Fixed axle of a robot's hub-motor wheel, 1,000 a year. The wheel turns round it, and its inner end is clamped. Positions run along the axis from the wheel's mid-plane, outboard positive, in mm.

- Bearings 6002 (bore 15, width 9): −16 to −7 and 23 to 32; they slide on. Shaft seal, bore 15: −22 to −17.
- Stator hub: bore 22, from −4 to 14.5. Brake hub: bore 19, from 15 to 22.5. Both bores have a flat 8.5 from the axis, and both hubs are bonded on.
- Carrier: round seat 14 wide, −47 to −28. From below, a clamp plate 16 wide, centred at −37.5, presses 6.2 from the axis.
- Motor cable, 7 thick, enters at the inner end and comes out under the stator hub, on the flat's side.
- Load: 310 N upward at the mid-plane; 12 N m of motor torque.

Since the axle stands still, the cable can run inside it. An 8.5 mm bore takes the 7 mm cable, and a slot 15 × 8 mm lets it out under the stator.

The outside is turned in steps, so that bearings, stator and brake slide on from one end or the other, each towards a shoulder. A 25 mm flange stops the stator on its 22 mm seat, and the next step, at 15, stops the brake. The bearing seats are 14.99 mm. The outer bearing's shoulder stands 0.2 mm back, which leaves the pair end play. The clamped end is 14 mm, so bearing and seal pass over it freely.

One milled flat, 8.5 mm from the axis, keys both stator and brake. A second, 16.3 mm long, takes the clamp plate.

C45 is ample: 310 N × 29 mm = 9 N m on about 200 mm³ at the clamp's flat is 45 MPa. The motor's 12 N m on about 400 mm³ adds 30 MPa of shear. Together that is √(45² + 3 × 30²) = 69 MPa, against a yield point of over 300.

The model, in OpenSCAD:

```openscad
// Axle. z runs outboard from the wheel's mid-plane, and x points to the floor.

$fn = 96;
eps = 0.01;

TRACK = 380;
AXLE_D = 15;
BEARING_W = 9;
BOSS_Z = 7;
COLLAR_D = 18.95;
COLLAR_FLAT = 8.5;
AXLE_END = 50;
AXLE_BORE = 8.5;
LEAD_SLOT = [15, 8];
LEAD_SLOT_Z = 7;
// bearing and seal pass over the clamped end with room
AXLE_SEAT_D = 14;
AXLE_SEAT_L = 23;
AXLE_FLAT = 6.2;
BRAKE_Z = 15;
BRAKE_ROOM = 16;
END_PLAY = 0.2;
STATOR_Z = -4;
STATOR_SEAT_D = 21.97;
AXLE_FLANGE_D = 25;
SLIDE_X = 152.5;
CLAMP_W = 16;

JOURNAL_R = AXLE_D / 2 - 0.005;
CUP_Z = BOSS_Z + BRAKE_ROOM;
AXLE_TIP = CUP_Z + BEARING_W;
AXLE_DEEP = AXLE_END + 12;
COLLAR_END = CUP_Z - END_PLAY;
AXLE_LONG_END = [
    [AXLE_SEAT_D / 2 - 0.5, -AXLE_END],
    [AXLE_SEAT_D / 2 - 0.01, 1.5 - AXLE_END],
    [AXLE_SEAT_D / 2 - 0.01, AXLE_SEAT_L - AXLE_END],
    [JOURNAL_R, AXLE_SEAT_L + 2 - AXLE_END],
    [JOURNAL_R, -BOSS_Z],
    [COLLAR_D / 2, -BOSS_Z],
    [COLLAR_D / 2 + 0.5, 0.5 - BOSS_Z],
    [AXLE_FLANGE_D / 2, 0.5 - BOSS_Z],
];
AXLE_SHOULDERS = [
    [AXLE_FLANGE_D / 2, STATOR_Z],
    [STATOR_SEAT_D / 2, STATOR_Z],
    [STATOR_SEAT_D / 2, BRAKE_Z - 0.3],
    [STATOR_SEAT_D / 2 - 0.3, BRAKE_Z],
    [COLLAR_D / 2, BRAKE_Z],
];
AXLE_SHORT_END = [
    [COLLAR_D / 2, COLLAR_END - 0.5],
    [COLLAR_D / 2 - 0.5, COLLAR_END],
    [JOURNAL_R, COLLAR_END],
    [JOURNAL_R, AXLE_TIP - 0.5],
    [JOURNAL_R - 0.5, AXLE_TIP],
];
CLAMP_AT = SLIDE_X - TRACK / 2;

// A solid of revolution about z through corners [radius, z].
module turned(profile) {
    rotate_extrude() polygon(profile);
}

// What a twist drill takes, down from z = 0.
module drilled(d, depth) {
    turned([[0, eps], [d / 2, eps], [d / 2, -depth], [0, -depth - 0.3 * d]]);
}

// The motor cable's way out of the axle, under the stator's hub.
module lead_slot() {
    translate([0, LEAD_SLOT_Z])
        hull()
            for (side = [-1, 1])
                translate([0, side * (LEAD_SLOT[0] - LEAD_SLOT[1]) / 2])
                    circle(d = LEAD_SLOT[1]);
}

difference() {
    turned(concat([[0, -AXLE_END]], AXLE_LONG_END, AXLE_SHOULDERS, AXLE_SHORT_END, [[0, AXLE_TIP]]));
    translate([0, 0, -AXLE_END])
        rotate([180, 0, 0])
            drilled(AXLE_BORE, AXLE_DEEP);
    translate([COLLAR_FLAT + 5, 0, 0])  // keys stator and brake
        cube([10, 20, 2 * AXLE_TIP], center = true);
    translate([AXLE_FLAT + 5, 0, CLAMP_AT])  // the clamp lies in this flat
        cube([10, 20, CLAMP_W + 0.3], center = true);
    rotate([90, 0, 90])
        linear_extrude(COLLAR_D)
            lead_slot();
}
```
